- Sheet of the stator core in a three-phase servo motor; the core is 56 mm long.
- Rotor: 27 mm across, six poles, up to 6000 rpm, so 300 Hz in the iron. Leave at least 0.4 mm all round.
- Housing: aluminium, 51.0 mm bore, up to 90 K above room temperature. The core must stay tight in it.
- A 2 mm dowel, centred on the bore's surface, clocks the core and carries the torque, 2.5 N m at peak.
- Winding: nine coils, one per tooth, each 31 turns of 0.67 mm wire laid in from the bore. Insulation takes 0.28 mm off each slot wall.
- 336,000 sheets a year.

At 336,000 a year a progressive die pays, and 0.5 mm M400-50A keeps the eddy loss at 300 Hz bearable.

The outside is 51.08 mm, 0.08 mm over the housing's bore. At 90 K the aluminium outgrows the core by about 0.05 mm, so some grip remains. The bore is 28 mm, a gap of 0.5 mm.

The teeth are 5.2 mm wide with parallel flanks, so their flux density stays even along their length. The ring behind the slots is at least 3.0 mm. Neighbouring teeth are 120 electrical degrees apart, so it carries up to 0.58 of a tooth's peak flux, which takes 3.0 mm at the teeth's flux density: just enough, with nothing to spare. Each slot has about 55 mm² for two coil sides, or 22 mm² of copper. Its flat bottom lets the turns lie in layers, and the 2.2 mm mouth lets the wire in.

Round notches of 2.1 mm take the dowel. There are three, each behind a tooth, so a sheet fits in any of three positions.

The part in CadQuery (millimetres):

```python
"""Stator lamination."""

import math
import cadquery as cq

STATOR_D, STATOR_BORE, SHRINK_FIT = 51, 28, 0.08
SHEET_T = 0.5
SLOTS = 9
TOOTH_W = 5.2
SLOT_PITCH = 360 / SLOTS
SLOT_IN, SLOT_OUT, SLOT_MOUTH, SLOT_R = 15.2, 22.1, 2.2, 0.8  # flat-bottomed, so that the turns lie in layers
KEYWAY_W = 2.1


def slot_half_width(x):
    """From the middle of a slot to the flank of its tooth."""
    half = math.radians(SLOT_PITCH / 2)
    return (x * math.sin(half) - TOOTH_W / 2) / math.cos(half)


def open_slot():
    near, far = slot_half_width(SLOT_IN), slot_half_width(SLOT_OUT)
    mouth = cq.Workplane("XY").box(3, SLOT_MOUTH, SHEET_T, centered=(False, True, False))
    return (
        cq.Workplane("XY")
        .polyline([(SLOT_IN, -near), (SLOT_OUT, -far), (SLOT_OUT, far), (SLOT_IN, near)])
        .close()
        .extrude(SHEET_T)
        .edges("|Z")
        .edges(">X")
        .fillet(SLOT_R)
        .union(mouth.translate((SLOT_IN - 3, 0, 0)))
    )


lamination = (
    cq.Workplane("XY")
    .circle((STATOR_D + SHRINK_FIT) / 2)
    .circle(STATOR_BORE / 2)
    .extrude(SHEET_T)
    .polarArray(STATOR_D / 2, SLOT_PITCH / 2, 360, 3)
    .circle(KEYWAY_W / 2)
    .cutThruAll()
)

slot = open_slot()
for i in range(SLOTS):
    lamination = lamination.cut(slot.rotate((0, 0, 0), (0, 0, 1), i * SLOT_PITCH))

result = lamination
```
